- Carries a six-axis robot arm on the floor and houses its waist cables. 300 a year, IP54.
- Datum: floor and waist axis, x forward.
- Floor: four M16 anchors on a 324 mm square; plinth 500 mm square.
- Waist reducer: seat 258 mm up, spigot 186 x 30, flange 221, sixteen M10 on 204.
- The turret turns above, its sole 263 mm up. A V-ring on a 382 mm seat closes the gap.
- A 54 mm cable chain rolls round the axis at radius 152, its runs centred 44 and 221 mm up. A hand must reach it from the right through 160 x 180 mm.
- Chain's fixed end: on the pedestal at 254°, counted from x toward the left, on a face at radius 123; M5 at heights 84 and 100.
- Chain's shelf, 3 mm sheet under the upper run: its underside 187 mm up; M4 at radius 152, at 128, 185 and 242°.
- Connector plate behind, 198 x 124, leaning 11°, centred at x = -318, 96 mm up; M5 at 0 and ±90 across, ±54 along.
- Stop block behind, 44 mm wide, on a face at x = -201; M10 at heights 177 and 197.
- Stop blows: 5.4 kN m about the waist axis; 4.2 kN m about the shoulder axis, which lies level, 490 mm up.

The base must be stiff under the reducer and hollow around it. Grey iron, sand cast with cores, gives both in one piece, and its weight low down does no harm.

- A central pedestal, 232 mm across at its top, carries the reducer. The chain runs in the ring-shaped well between it and the drum, which is about 69 mm wide for a 54 mm chain.
- The foot is 430 mm square and 18 mm thick. Its edge stands 45 to 53 mm outside the line of the anchors, which steadies the arm against tilting.
- The drum wall is 9 mm near the top, and 6 mm where the V-ring's seat is cut.
- The stop block stands in a slot 20 mm deep, whose cheeks take the blow and spare the screws.
- The box behind opens in a 174 x 92 mm window, with a machined face for the plate.
- An 8 mm hole drains the well into a groove under the sole.

CAD program (CadQuery, mm):

```python
"""Base."""

import math
import cadquery as cq

STOCK, DRAFT, PRINT = 3, 1.5, 25  # machining stock, draft and core print of the castings
PITCH = {3: 0.5, 4: 0.7, 5: 0.8, 6: 1, 8: 1.25, 10: 1.5, 12: 1.75}
TAP_DRILL = {3: 2.5, 4: 3.3, 5: 4.2, 6: 5, 8: 6.8, 10: 8.5, 12: 10.2}
CLEAR = {3: 3.4, 4: 4.5, 5: 5.5, 6: 6.6, 8: 9, 10: 11, 12: 13.5, 16: 18}
DRILL_POINT, JIG_POINT = 140, 118
ZERO_D, ZERO_DEPTH = 4, 5  # a two-pin gauge drops into the pair of holes across a joint when that axis is at zero
SPIGOT, SPIGOT_L, CASE_CIRCLE, CASE_COUNT, CASE_SCREW = 186, 30, 204, 16, 10  # RV-125N size
FOOT, FOOT_R, FOOT_H, FOOT_WAIST = 430, 65, 18, 8
ANCHOR_SQUARE, FOOT_HOLE, FLOOR_DOWEL, DOWEL_BOSS = 324, (115, 187), 12, (32, 5)
DRUM_R, DRUM_H, DRUM_WALL, DRUM_LEAN = 194, 260, 9, 1.2
V_RING_R, V_RING_SEAT, WAIST_ZERO, DRUM_ZERO_Z = 191, 6, -29, 244
PEDESTAL_R, PEDESTAL_HOLLOW, WAIST_SEAT, WAIST_DRAINS, WELL_FLOOR = 116, 213, 258, 120, 14
BOX_W, BOX_LOW, BOX_TOP, BOX_X, BOX_SLOPE, BOX_WALL = 206, 30, 162, -305, 11, 9
WINDOW_W = 174
WINDOW_H = 92
PLATE_H = 124
PLATE_SCREWS = [(u, v) for u in (-90, 0, 90) for v in (-54, 54)]
BASE_EARTH, BASE_EARTH_DEPTH = (35, -34), 50
BASE_DRAIN, DRAIN_GROOVE = (-170, 0), (70, 18, 3)
STOP_PAD_W, STOP_PAD_X, STOP_PAD_Z, STOP_SLOT, KEY_PLAY = 100, -221, 206, 20, 0.1
STOP_W = 44
STOP_H = 87
STOP_R = 11
STOP_Z = 208
STOP_SCREWS = [(0, -11), (0, -31)]
RIM_R = 202
LOOP_R = 152
LOOP_FIXED = 254
LOOP_LOW = 44
FIXED_PAD_R = 123
FIXED_SCREWS = [(0, 40), (0, 56)]
SHELF_Z = 190
SHELF_T = 3
SHELF_SCREWS = (128, 185, 242)
SERVICE_AT = 270
SERVICE_W = 160
SERVICE_H = 180
SERVICE_Z = 139
SERVICE_LAP = 18

DOWN = (0, 0, -1)
RIGHT = (0, -1, 0)
BACK = (-1, 0, 0)


def polar(r, angle):
    return r * math.cos(math.radians(angle)), r * math.sin(math.radians(angle))


def circle_of(d, count):
    """Holes on a pitch circle; they straddle the x axis."""
    return [polar(d / 2, 180 / count + k * 360 / count) for k in range(count)]


def corners(w, h):
    return [(i * w / 2, j * h / 2) for i in (-1, 1) for j in (-1, 1)]


def lean(height, angle=DRAFT):
    return abs(height) * math.tan(math.radians(angle))


def level(z):
    return cq.Plane((0, 0, z), (1, 0, 0), (0, 0, 1))


def radial(r, angle, z, rise=0):
    """A plane that looks away from the waist's axis."""
    return cq.Plane((*polar(r, angle), z), (*polar(1, angle + 90), 0), (*polar(1, angle), rise))


def polygon(points):
    """A sketch through (x, y) or (x, y, radius of that corner)."""
    outline = [p[:2] for p in points]
    sketch = cq.Sketch().polygon([*outline, outline[0]])
    for p in points:
        if len(p) > 2:
            sketch = sketch.reset().vertices(cq.NearestToPointSelector((p[0], p[1], 0))).fillet(p[2])
    return sketch.reset()


def round_box(w, h, r, x=0, y=0):
    return cq.Sketch().push([(x, y)]).rect(w, h).reset().vertices().fillet(r).reset()


def spin(*profile):
    """Revolves (radius, height) or (radius, height, fillet) about the waist's axis."""
    return cq.Workplane("XZ").placeSketch(polygon(profile)).revolve(360, (0, 0, 0), (0, 1, 0))


def prism(on, sketch, low, high):
    return cq.Workplane(on).workplane(offset=low).placeSketch(sketch).extrude(high - low)


def taper(*levels):
    """A drafted body through (height, outline)."""
    outlines = [sketch.moved(cq.Location((0, 0, z))) for z, sketch in levels]
    return cq.Workplane("XY").placeSketch(*outlines).loft(ruled=True)


def holes(on, at, kind, d, depth, above=0, point=DRILL_POINT):
    """The tools for a group of holes, with the drill that goes before a tap or reamer."""
    r, pilot, deep = d / 2, d, depth
    if kind == "tap":
        pilot, deep = TAP_DRILL[d], depth + 2 * PITCH[d]
    elif kind == "ream":
        pilot, deep = d - 0.2, depth + (0.5 if point == JIG_POINT else 1)
    profile = [(0, above), (r, above), (r, -depth)]
    if kind == "flat":
        profile.append((0, -depth))
    else:
        if pilot < d:
            profile += [(pilot / 2, -depth), (pilot / 2, -deep)]
        profile.append((0, -deep - pilot / 2 / math.tan(math.radians(point / 2))))
    tool = cq.Workplane("XZ").polyline(profile).close().revolve(360, (0, 0, 0), (0, 1, 0)).val()
    return cq.Workplane(on).pushPoints(at).eachpoint(lambda loc: tool.moved(loc), useLocalCoordinates=True)


BOX_FACE = cq.Plane(
    (BOX_X - lean((BOX_TOP - BOX_LOW) / 2, BOX_SLOPE), 0, (BOX_TOP + BOX_LOW) / 2),
    RIGHT,
    (-polar(1, BOX_SLOPE)[0], 0, polar(1, BOX_SLOPE)[1]),
)
STOP_FACE = cq.Plane((STOP_PAD_X + STOP_SLOT, 0, STOP_Z), RIGHT, BACK)
BASE_EARTH_FACE = cq.Plane(BOX_FACE.toWorldCoords((*BASE_EARTH, -BASE_EARTH_DEPTH)), BOX_FACE.xDir, BOX_FACE.zDir)
FIXED_PAD = radial(FIXED_PAD_R, LOOP_FIXED, LOOP_LOW)
SERVICE_R = DRUM_R + lean(DRUM_H + STOCK - SERVICE_Z, DRUM_LEAN)
SERVICE = radial(SERVICE_R, SERVICE_AT, SERVICE_Z, lean(1, DRUM_LEAN))  # touches the drum in the middle of the window


def foot_outline(less=0):
    half, middle, r = FOOT / 2 - less, FOOT / 2 - FOOT_R, FOOT_R - less
    waist = math.sqrt((FOOT + less) ** 2 - (FOOT + less - FOOT_WAIST) ** 2)
    bend = middle + r * math.sqrt(0.5)
    side = [(half, -waist), (half - FOOT_WAIST, 0), (half, waist), (half, middle), (bend, bend), (middle, half), (waist, half)]
    sketch = cq.Sketch()
    for c, s in ((1, 0), (0, 1), (-1, 0), (0, -1)):
        p = [cq.Vector(c * x - s * y, s * x + c * y) for x, y in side]
        sketch = sketch.arc(p[0], p[1], p[2]).segment(p[2], p[3]).arc(p[3], p[4], p[5]).segment(p[5], p[6])
    return sketch.assemble().reset()


def box_level(z, less=0, behind=0):
    """The connector box at that height."""
    x = BOX_X - STOCK - lean(BOX_TOP - z, BOX_SLOPE) + behind
    return z, round_box(-150 - x, BOX_W + 2 * lean(BOX_TOP - z) - 2 * less, 5, (x - 150) / 2)


def pad_level(z, more):
    """The pad of the stop block at that height."""
    return z, round_box(36 + more, STOP_PAD_W + 2 * more, 5, STOP_PAD_X + 18 - more / 2)


def base_skin():
    skirt = DRUM_R + lean(DRUM_H + STOCK - FOOT_H - 7, DRUM_LEAN)
    boss = cq.Solid.makeCone(DOWEL_BOSS[0] / 2, DOWEL_BOSS[0] / 2 - 2, DOWEL_BOSS[1] + 1)
    return (
        taper((-STOCK, foot_outline()), (FOOT_H - 2, foot_outline(0.6)), (FOOT_H, foot_outline(2.6)))
        .union(spin((0, 0), (skirt + 4, 0), (skirt + 3.6, FOOT_H + 1), (skirt, FOOT_H + 7, 10),
                    (DRUM_R, DRUM_H + STOCK), (0, DRUM_H + STOCK)))
        .union(taper(box_level(BOX_LOW), box_level(BOX_TOP - 3), box_level(BOX_TOP, 3)))
        .union(taper(pad_level(BOX_TOP - 5, 2), pad_level(STOP_PAD_Z, 0)))
        .union(
            cq.Workplane(level(FOOT_H - 1))
            .pushPoints(corners(2 * FOOT_HOLE[0], 2 * FOOT_HOLE[1]))
            .eachpoint(lambda loc: boss.moved(loc), useLocalCoordinates=True)
        )
    )


def shelf_screws():
    return [polar(LOOP_R, angle) for angle in SHELF_SCREWS]


def service_angle(lap):
    """Half the angle of the service window, and of that much more."""
    return math.degrees(math.asin(SERVICE_W / 2 / SERVICE_R) + lap / SERVICE_R)


def service_spots():
    """The screws round the service window, as (angle, height)."""
    angle, v = service_angle(SERVICE_LAP - 8), SERVICE_H / 2 + SERVICE_LAP - 8
    return [(i * angle, j * v) for i in (-1, 0, 1) for j in (-1, 0, 1) if i or j]


def service_screws(height):
    """Their places, that far off the drum."""
    return [
        cq.Location(SERVICE) * cq.Location((0, v, -SERVICE_R), (0, 1, 0), angle) * cq.Location((0, 0, SERVICE_R + height))
        for angle, v in service_spots()
    ]


def base_room():
    """The cable well round the pedestal, the reducer's room and the inside of the connector box"""
    cored, top, shelf = SPIGOT / 2 - STOCK, DRUM_H + STOCK, SHELF_Z - SHELF_T
    room = (
        spin((0, PEDESTAL_HOLLOW + 11), (cored, PEDESTAL_HOLLOW + 11, 3), (cored, WAIST_SEAT + STOCK),
             (PEDESTAL_R, WAIST_SEAT + STOCK), (PEDESTAL_R + 4, WELL_FLOOR, 6),
             (DRUM_R - DRUM_WALL + 4, WELL_FLOOR, 6), (DRUM_R - DRUM_WALL, DRUM_H - 1),
             (DRUM_R - DRUM_WALL - 1, top + PRINT), (0, top + PRINT))
        .union(taper(box_level(BOX_LOW + BOX_WALL, BOX_WALL, 17), box_level(BOX_TOP - BOX_WALL, BOX_WALL, 17)))
        .union(prism(BOX_FACE, round_box(WINDOW_W, WINDOW_H, 4), -20, PRINT))
        .cut(cq.Workplane(BASE_EARTH_FACE).workplane(offset=-16).center(0, -10).slot2D(36, 16, 90).extrude(18))
    )
    for angle in SHELF_SCREWS:  # lugs of the chain's shelf
        room = room.cut(
            cq.Workplane(level(shelf - 13))
            .transformed(rotate=(0, 0, angle))
            .center((PEDESTAL_R - 4 + LOOP_R) / 2, 0)
            .slot2D(LOOP_R - PEDESTAL_R + 4 + 16, 16)
            .extrude(10)
        )
    return (
        room.cut(cq.Workplane(level(shelf - 4)).pushPoints(shelf_screws()).circle(7).extrude(6))
        .cut(cq.Workplane(FIXED_PAD).workplane(offset=-8).center(0, 48).slot2D(36, 20, 90).extrude(8))
        .union(prism(SERVICE, round_box(SERVICE_W, SERVICE_H, 12), LOOP_R - SERVICE_R, 1))
    )


def pedestal_room():
    return spin((0, -PRINT), (PEDESTAL_R - 6, -PRINT), (PEDESTAL_R - 5, -STOCK), (PEDESTAL_R - 9, PEDESTAL_HOLLOW, 10), (0, PEDESTAL_HOLLOW))


def drain_cuts():
    """For emptying the reducer at an overhaul, in the roof of the pedestal's hollow."""
    return [holes(cq.Plane((0, 0, PEDESTAL_HOLLOW), (1, 0, 0), DOWN), circle_of(WAIST_DRAINS, 4), "tap", 6, 14)]


def base_cuts():
    sole, top, shelf = cq.Plane((0, 0, 0), (1, 0, 0), DOWN), level(FOOT_H), level(SHELF_Z - SHELF_T)
    (near, far), (length, width, deep) = FOOT_HOLE, DRAIN_GROOVE
    pilot = SPIGOT / 2
    return [
        cq.Workplane(sole).rect(FOOT + 20, FOOT + 20).extrude(STOCK + 1),
        holes(sole, corners(ANCHOR_SQUARE, ANCHOR_SQUARE), "drill", CLEAR[16], FOOT_H + 1),
        holes(sole, corners(2 * near, 2 * far), "ream", FLOOR_DOWEL, FOOT_H + DOWEL_BOSS[1] + 1),
        holes(sole, corners(2 * far, 2 * near), "tap", 12, FOOT_H + 4),
        holes(shelf, shelf_screws(), "flat", 20, 0, above=STOCK),
        holes(shelf, shelf_screws(), "tap", 4, 8),
        prism(sole, round_box(length, width, width / 2 - 0.5, BASE_DRAIN[0] + (width - length) / 2), -deep, 0),
        holes(sole, [BASE_DRAIN], "drill", 8, WELL_FLOOR + 1),
        # top of the drum, top of the pedestal and reducer pilot
        cq.Workplane(level(DRUM_H)).circle(DRUM_R + 2).extrude(STOCK + 1),
        cq.Workplane(level(WAIST_SEAT)).circle(PEDESTAL_R + 2).extrude(STOCK + 1),
        spin((0, WAIST_SEAT), (pilot + 1, WAIST_SEAT), (pilot, WAIST_SEAT - 1),
             (pilot, WAIST_SEAT - SPIGOT_L - 1), (0, WAIST_SEAT - SPIGOT_L - 1)),
        holes(level(WAIST_SEAT), circle_of(CASE_CIRCLE, CASE_COUNT), "tap", CASE_SCREW, 2 * CASE_SCREW + 1),
        holes(top, corners(ANCHOR_SQUARE, ANCHOR_SQUARE), "flat", 32, 2, above=2),
        # slot of the stop block
        prism(STOP_FACE, round_box(STOP_W + KEY_PLAY, STOP_H - 20, STOP_R - 0.5, 0, -10 - KEY_PLAY), 0, STOP_SLOT + 2),
        holes(STOP_FACE, STOP_SCREWS, "tap", 10, 18),
        # connector face
        cq.Workplane(BOX_FACE).rect(BOX_W + 10, PLATE_H + 14).extrude(STOCK + 1),
        holes(BOX_FACE, PLATE_SCREWS, "tap", 5, 9),
        # a bare face and a thread for an earth lead
        holes(BASE_EARTH_FACE, [(0, 0)], "flat", 20, 0, above=STOCK),
        holes(BASE_EARTH_FACE, [(0, 0)], "tap", 5, 10),
    ]


def base_holes():
    """Those that point at the waist's axis."""
    return [
        holes(radial(DRUM_R + 0.5, WAIST_ZERO, DRUM_ZERO_Z), [(0, 0)], "ream", ZERO_D, ZERO_DEPTH, point=JIG_POINT),
        holes(FIXED_PAD, FIXED_SCREWS, "tap", 5, 9),
        *[holes(cq.Plane(place), [(0, 0)], "tap", 5, DRUM_WALL + 4, above=0.5) for place in service_screws(0.3)],
    ]


part = base_skin().cut(base_room()).cut(pedestal_room())
for tool in base_cuts() + drain_cuts() + base_holes():
    part = part.cut(tool)

# seat of the V-ring
result = part.cut(cq.Workplane(level(DRUM_H - V_RING_SEAT)).circle(RIM_R).circle(V_RING_R).extrude(V_RING_SEAT))
```
